Two of these rods push a stripper bar down to knock used tips off a pipetting head, sharing up to 100 N. Heights are from the bar's top face: a guide hole of 4.1 mm runs from 1.5 to 43.5, a return spring of 5 mm inside diameter stands on its upper end and is 26 long at rest, and the plate that strikes the rod waits at 77.5 and comes down 13. The rod is inserted from above through the guide hole, joins the 5 mm thick bar removably, and may not project below it. The spring must lift rod and bar back. The laboratory air carries ethanol vapour; 300 rods a year.

The rod slides in a 4.1 mm hole, so it is plain 4 mm bright bar in stainless 303, which turns well and resists ethanol. An M3 end 5 mm long, relieved under the shoulder, screws into the bar and ends flush with its underside. The shoulder above it takes the push: 50 N on the ring between 4 and 3 mm, 5.5 mm², is 9 MPa.

A head for the spring would have to be turned from thicker bar. Instead, a groove 3.2 mm across at 69.5 takes a clip, pushed on from the side once the spring is in place. The rod ends at 76.5, so the waiting plate clears it by 1 mm and then drives it 12. A 1.5 mm cross hole near the top takes a pin for tightening the thread.

The model, in build123d:

```python
"""Ejector rod."""

import math
from build123d import *

DRIVE_Z = 96
EJECT_Z = 18.5
EJECT_T = 5
EJECT_GAP = 1
CLIP_Z = 88
CUT = Mode.SUBTRACT
COARSE = {2: 0.4, 3: 0.5, 4: 0.7, 5: 0.8, 6: 1, 8: 1.25}


def boss(d, z0, z1, points=((0, 0),), mode=Mode.ADD, plane=Plane.XY):
    with BuildSketch(plane.offset(z0), mode=Mode.PRIVATE) as circles:
        with Locations(*points):
            Circle(d / 2)
    extrude(circles.sketch, z1 - z0, dir=plane.z_dir, mode=mode)


def bore(d, z0, z1, points=((0, 0),), plane=Plane.XY):
    boss(d, z0, z1, points, CUT, plane)


def turned(*profile):
    """Revolves (diameter, z) points about z."""
    with BuildSketch(Plane.XZ, mode=Mode.PRIVATE) as half:
        Polygon(*[(d / 2, z) for d, z in profile], align=None)
    revolve(half.sketch, Axis.Z)


def stud(d, z, length):
    """The profile of a threaded end on a shoulder at z: relief, thread and chamfer."""
    root, way = d - 1.5 * COARSE[d], math.copysign(1, length)
    relief = z + way * 1.6
    return [(root, z), (root, relief), (d, relief), (d, z + length - way * 0.4), (d - 0.8, z + length)]


def tommy_hole(d, z):
    bore(d, -5, 5, [(0, z)], Plane.XZ)


def clip_groove(z):
    """The profile, downward, of the groove for a DIN 6799 clip that lies at z on a 4 mm pin."""
    return [(4, z + 0.65), (3.2, z + 0.65), (3.2, z), (4, z)]


top, clip = DRIVE_Z - EJECT_GAP - EJECT_Z, CLIP_Z - EJECT_Z
with BuildPart() as part:
    turned((0, top), (3.2, top), (4, top - 0.4), *clip_groove(clip), (4, 0), *stud(3, 0, -EJECT_T), (0, -EJECT_T))
    tommy_hole(1.5, top - 3)

result = part.part
```
